- Body of a spring-applied holding brake: its coil pulls the armature off. Datum: the pole face.
- Coil on its bobbin: 27.3 mm inside, 38.5 mm outside, 16.5 mm long. Its plug, 4.4 x 3.2 mm, stands 22 mm from the axis at 314° and goes 6 mm deep.
- Six springs, 4.2 mm across, 25 N each, 11.1 mm long when fitted across a 0.12 mm gap.
- Three M3 screws from the front at 30°, 150° and 270°, and three from behind at the same places; three more pass right through at 90°, 210° and 330°. All on a 44 mm circle.
- Shaft: 14.6 mm.
- Housing: room of 54.1 mm, wall at 21 mm. The wall has a 28 mm bearing seat; the bearing's outer ring must stop at 23 mm.
- 50,000 a year.

The body must carry flux and is full of pockets, so it is pressed and sintered from soft-magnetic steel powder. Only the back, the holes and the pole faces are machined.

The coil's pocket runs from 27 to 38.8 mm diameter, 17 mm deep. The inner pole has π/4 × (27² − 16²) = 372 mm². The 4 mm back offers π × 27 × 4 = 339 mm² at the pole's edge, about a tenth less, so it limits the flux only slightly.

The outer pole is 7.35 mm wide, enough for six spring pockets of 4.5 mm on a 46 mm circle. Springs and screws alternate every 30°. The spring pockets are 11 mm deep.

Behind, a 27.96 mm spigot enters the bearing's seat. It centres the brake on the shaft's axis, and its end, 2 mm out, is the bearing's stop. Its 23 mm bore keeps clear of the bearing's inner ring.

The part in FreeCAD (millimetres):

```python
"""Magnet body."""

import math
import FreeCAD as App
import Part
from FreeCAD import Vector

LEAD_IN = 0.3
SLIP = 0.04
BRAKE_PCD = 44
SPACER_ANGLE = 30
THROUGH_ANGLE = 90
LEAD_ANGLE = 314
BRAKE_PLUG = (4.4, 3.2)
BRAKE_PLUG_PLAY = 0.1
YOKE_D = 53.5
YOKE_L = 21
YOKE_BORE = 16
POCKET_ID, POCKET_OD, POCKET_DEPTH = 27, 38.8, 17
YOKE_SPIGOT_ID, YOKE_SPIGOT_L, YOKE_THREAD_L = 23, 2, 8.5
SPRINGS, SPRING_PCD, SPRING_HOLE, SPRING_DEPTH = 6, 46, 4.5, 11
REAR_BEARING = (12, 28, 8, 17.1)  # 6001
TAP_DRILL = {2: 1.6, 2.5: 2.05, 3: 2.5, 5: 4.2}
CLEAR = {2: 2.3, 2.5: 2.8, 3: 3.4}


def polar(r, angle):
    return r * math.cos(math.radians(angle)), r * math.sin(math.radians(angle))


def circle_of(pcd, count, start=0):
    return [polar(pcd / 2, start + k * 360 / count) for k in range(count)]


def half_section(points):
    """The half section (r, z) of a round feature."""
    corners = [Vector(r, 0, z) for r, z in points]
    return Part.Face(Part.makePolygon(corners + corners[:1]))


SPACERS = circle_of(BRAKE_PCD, 3, SPACER_ANGLE)
THROUGHS = circle_of(BRAKE_PCD, 3, THROUGH_ANGLE)
SPRING_SPOTS = circle_of(SPRING_PCD, SPRINGS)


def coil_pocket():
    """The coil's pocket with the notch for its plug and leads."""
    length, width = [side + BRAKE_PLUG_PLAY for side in BRAKE_PLUG]
    notch = Part.makeBox(2 * length, width, POCKET_DEPTH, Vector((BRAKE_PCD - length) / 2 - length, -width / 2, 0))
    notch = notch.makeFillet(0.5, [e for e in notch.Edges if e.BoundBox.ZLength > POCKET_DEPTH / 2])
    notch.rotate(Vector(0, 0, 0), Vector(0, 0, 1), LEAD_ANGLE)
    pocket = Part.makeCylinder(POCKET_OD / 2, POCKET_DEPTH).fuse(notch).removeSplitter()
    return pocket.cut(Part.makeCylinder(POCKET_ID / 2, POCKET_DEPTH))


r, end = (REAR_BEARING[1] - SLIP) / 2, YOKE_L + YOKE_SPIGOT_L
# the spigot centres the brake in the bearing's seat, and is the shoulder of the bearing's outer ring
body = half_section([(YOKE_BORE / 2, 0), (YOKE_D / 2, 0), (YOKE_D / 2, YOKE_L - LEAD_IN), (YOKE_D / 2 - LEAD_IN, YOKE_L), (r, YOKE_L), (r, end - LEAD_IN), (r - LEAD_IN, end),
                     (YOKE_SPIGOT_ID / 2, end), (YOKE_SPIGOT_ID / 2, YOKE_L), (YOKE_BORE / 2, YOKE_L)]).revolve(Vector(0, 0, 0), Vector(0, 0, 1), 360)
body = body.cut(coil_pocket())
for spots, d, depth in ((SPRING_SPOTS, SPRING_HOLE, SPRING_DEPTH), (THROUGHS, CLEAR[3], YOKE_L), (SPACERS, TAP_DRILL[3], YOKE_L), (SPACERS, 3, YOKE_THREAD_L)):
    for x, y in spots:
        body = body.cut(Part.makeCylinder(d / 2, depth, Vector(x, y, 0)))
for x, y in SPACERS:
    body = body.cut(Part.makeCylinder(3 / 2, YOKE_THREAD_L, Vector(x, y, YOKE_L - YOKE_THREAD_L)))

result = body.removeSplitter()
Part.show(result)
```
